- Anchors the moving end of a cable loop where it enters a robot's wrist, which bends ±120°.
- It sits in the end of a hollow journal on the bend axis: bore 34 mm, 14 mm deep, with a lead-in. The journal's outside is 40 mm and carries a bearing ring that ends flush with it.
- A fixed cover lies 7 mm beyond the journal's end. The 160 mm loop moves in that gap.
- Two plugs, 9.9 × 6.9 mm and 8.8 × 4.2 mm, must pass into the wrist before the loop is tied.
- The loop should coil round the axis and not fold across it.
- Fine wires rub here on every cycle, so edges and surface matter.
- There is no room for screws in the journal's end.
- 1,200 a year.

With no room for screws, the guide is a lid that presses in. Its plug is 34.08 mm in a 34 mm bore and 6 mm long, with a wall of about 1.5 mm that can give a little.

Acetal is smooth against moving wires and springy enough for the press fit. The part is round, so it is turned from rod. The window and tie holes are milled, and tumbling takes off the sharp edges.

The flange is only 1 mm thick, which leaves 6 mm of the gap for the loop. At 39 mm it stays inside the journal's 40 mm and cannot touch the bearing ring.

A 17 × 14 mm window lets the two plugs through one after the other. Beside it, two 3 mm holes take a cable tie. They lie off centre and are turned 45°, so the loop leaves at a slant and coils round the axis as the wrist bends.

The model, in CadQuery:

```python
"""J5 cable guide."""

import cadquery as cq

CABLE_BORE = 34
GUIDE_FLANGE = 1
GUIDE_PLUG = CABLE_BORE + 0.08
GUIDE_TIE_AT, GUIDE_TIE_TURN = (8, -5), 45  # the tie points along the loop, which so coils round the axis
GUIDE_OUTSIDE = [(GUIDE_PLUG - 1, 6), (GUIDE_PLUG, 5), (GUIDE_PLUG, 0), (39, 0), (39, -0.5), (38, -GUIDE_FLANGE)]
GUIDE_INSIDE = [(31.5, 6), (31, 5.5), (31, 1), (0, 1), (0, -GUIDE_FLANGE)]

piece = (
    cq.Workplane("XZ")
    .polyline([(d / 2, z) for d, z in GUIDE_OUTSIDE[::-1] + GUIDE_INSIDE])
    .close()
    .revolve(360, (0, 0), (0, 1))
)

window = (
    cq.Workplane("XY", origin=(-6, 0, -1.5))
    .rect(17, 14)
    .extrude(3)
    .edges("|Z")
    .fillet(4.5)
)

tie_holes = (
    cq.Workplane("XY", origin=(*GUIDE_TIE_AT, -GUIDE_FLANGE))
    .polarArray(4, GUIDE_TIE_TURN + 90, 360, 2)
    .circle(3 / 2)
    .extrude(2.5)
)

result = piece.cut(window).cut(tie_holes)
```
